- Squeezes the top of a scooter's slit outer tube on a sliding handlebar tube, to hold the bar's height.
- Outer tube: aluminium, 32 mm outside, with a 3 mm slit at the front. The slit must close by about 1.5 mm.
- A plastic guide sleeve stands in the tube. Its flange is 1.2 mm above the tube's end, and its neck in that gap is 27.3 mm across.
- An M6 cam bolt crosses 24 mm ahead of the tube's axis. Its 12 mm washer and 14 mm knurled nut need flat seats, 20 mm apart.
- The lever is opened several times a day. The clamp must not slide down the tube while it is open.
- Rain, salt, bare hands.
- 20,000 a year.

Round the tube and out to the ears the section is constant, so the clamp is sawn from a 6061-T6 extrusion, 19 mm high. It is then bored, slit, drilled and polished.

The ring is 38 mm outside with a 3 mm wall, thin enough to follow the tube as it closes. The ears reach 31 mm ahead of the axis, so the 14 mm nut at 24 mm has a full seat. The 4 mm gap between them narrows by only about 2 mm while the tube's slit closes by 1.5 mm, so the ears never meet first. The bolt hole is 6.2 mm, at mid-height, which spreads the squeeze evenly.

For the open lever, the 32 mm bore stops 1.2 mm below the top. The lip that remains has a 31 mm bore. It hangs on the tube's end, in the gap under the sleeve's flange, and clears the sleeve's neck.

CAD program (CadQuery, mm):

```python
"""Upper clamp."""

import cadquery as cq

ROD_HOLE = 6.2
TUBE_D = 32
CLAMP_D, CLAMP_HALF, CLAMP_GAP, CLAMP_REACH, CLAMP_LINE = 38, 10, 4, 31, 24
UPPER_CLAMP = 19
LIP_H, LIP_BORE = 1.2, 31  # the upper clamp hangs on the tube's end by this lip while its lever is open


def clamp_body(high, bore=TUBE_D):
    """The extrusion of a clamp, before it is slit."""
    arm = cq.Workplane("XY").box(2 * CLAMP_HALF, CLAMP_REACH, high, centered=(True, False, False))
    return (
        cq.Workplane("XY")
        .circle(CLAMP_D / 2)
        .extrude(high)
        .union(arm)
        .edges("|Z")
        .filter(lambda e: e.Center().y > 1)
        .fillet(0.5)
        .cut(cq.Workplane("XY").circle(bore / 2).extrude(high))
    )


def slit_clamp(body, high):
    slit = cq.Workplane("XY").box(CLAMP_GAP, CLAMP_REACH, high, centered=(True, False, False))
    return body.cut(slit)


tube = cq.Workplane("XY").circle(TUBE_D / 2).extrude(UPPER_CLAMP - LIP_H)
rod_hole = (
    cq.Workplane("YZ", origin=(0, CLAMP_LINE, UPPER_CLAMP / 2))
    .circle(ROD_HOLE / 2)
    .extrude(CLAMP_HALF, both=True)
)

clamp = slit_clamp(clamp_body(UPPER_CLAMP, LIP_BORE), UPPER_CLAMP).cut(tube).cut(rod_hole)

result = clamp
```
